- Holds a clear plastic guard off a post, so that balls can't reach a turning pulley and its V-belt. The guard hangs on two of these.
- Datum: the post's inboard face, at 0. The guard's near face must be at 34.5 mm.
- Post side: an M6 bolt comes through the post and reaches 10.6 mm past the datum at one place, 14.6 mm at the other. The post's face has an 11.1 mm hole round the bolt, filled by a sleeve; the part must bear on the wall around it.
- Guard side: an M6 screw reaches 9.4 mm into the part.
- Room: at one place the moving V-belt passes about 19 mm from the bolt's axis.
- Load: 50 N in any direction at the guard, from balls.
- Vibration. Two a year, the same part in both places.

Length is given, 34.5 mm, so the choice is the diameter. It must cover an 11.1 mm hole and still bear on the post's wall, and stay well inside 19 mm of radius. A 16 mm round bar does both: beyond its 0.3 mm chamfer it has a rim of about 2 mm on the wall, and the belt passes 11 mm away.

Bright 6061-T6 bar keeps its drawn outside; only the ends are faced, drilled and tapped M6. The guard's end has 12 mm of thread for a screw that enters 9.4 mm. The post's end has 17 mm, so the bolt that reaches 14.6 mm doesn't bottom, and one part serves both places. The two tap drills meet inside.

A 50 N knock across the end bends it by 50 x 34.5 = 1,725 N mm, about 4 MPa.

CAD program (build123d, mm):

```python
"""Cheek standoff. z = 0 is the guard's end; the post's face, the brief's datum, is at z = 34.5."""

import math
from collections import namedtuple
from build123d import *

UP = (0, 0, 1)
DOWN = (0, 0, -1)
Bore = namedtuple("Bore", "at along d depth tap thread sink", defaults=(0, 0, 0))  # a drilled hole; tap and thread: size and length; sink: a 90 degree countersink
TUBE = 25.4
BREAK = 0.5  # default chamfer on turned edges; this part's ends take 0.3
CORE = {4: 3.3, 5: 4.2, 6: 5.0, 9.73: 8.8}  # tap drills
POST_Y = 255
POST_IN = POST_Y - TUBE / 2
PINION_GAP = 1.5
SHEAVE_W = 14
SHEAVE_HUB_L = 7
BOX_PLATE = 10
BOX_GAP = 28
CHEEK_GAP = 5
STANDOFF_D = 16


def tan(a): return math.tan(math.radians(a))


BOX_GEARS_Y = POST_IN - BOX_PLATE - BOX_GAP
DISC_Y = BOX_GEARS_Y + PINION_GAP + SHEAVE_HUB_L + SHEAVE_W / 2
CHEEK_Y = DISC_Y - SHEAVE_W / 2 - CHEEK_GAP


def half_section(*runs):
    with BuildSketch(Plane.XZ, mode=Mode.PRIVATE) as section:
        with BuildLine():
            Polyline(*[p for run in runs for p in run], close=True)
        make_face()
    return section.sketch


def stepped(*steps, start=0, edge=BREAK):
    """Radius and height along a turned outside, from (diameter, length) steps; both ends are chamfered."""
    points, z = [], start
    for d, length in steps:
        points += [(d / 2, z), (d / 2, z + length)]
        z += length
    (r0, z0), (r1, z1) = points[0], points[-1]
    return [(r0 - edge, z0), (r0, z0 + edge), *points[1:-1], (r1, z1 - edge), (r1 - edge, z1)]


def turned(outside, inside=None):
    return half_section(outside, inside[::-1] if inside else [(0, outside[-1][1]), (0, outside[0][1])])


def tapped(at, along, size, thread, depth=None):
    return Bore(at, along, CORE[size], depth or thread + 3, size, thread)


def drill(bores):
    """Cuts holes into the piece that is being built; a blind tapped hole ends in the drill's point."""
    cutters = []
    for b in bores:
        mouth = [(b.sink / 2, 0), (b.d / 2, (b.sink - b.d) / 2)] if b.sink else [(b.d / 2, 0)]
        wall = [(b.tap / 2, 0), (b.tap / 2, b.thread)] if b.tap else [*mouth, (b.d / 2, b.depth)]
        floor = [(b.d / 2, b.thread), (b.d / 2, b.depth), (0, b.depth + b.d / 2 / tan(59))] if b.tap and b.depth > b.thread else [(0, b.depth)]
        section = Face(Wire.make_polygon([(r, 0, z) for r, z in [(0, 0), *wall, *floor]]))
        cutters.append(Solid.revolve(section, 360, Axis.Z).moved(Location(Plane(b.at, z_dir=b.along))))
    if cutters:
        add(cutters, mode=Mode.SUBTRACT)


STANDOFF_L = POST_IN - CHEEK_Y
STANDOFF, STANDOFF_BORES = stepped((STANDOFF_D, STANDOFF_L), edge=0.3), [tapped((0, 0, 0), UP, 6, 12), tapped((0, 0, STANDOFF_L), DOWN, 6, 17)]
outside = STANDOFF
inside = None
bores = STANDOFF_BORES

with BuildPart() as piece:
    revolve(turned(outside, inside), Axis.Z)
    drill(bores)

result = piece.part
```
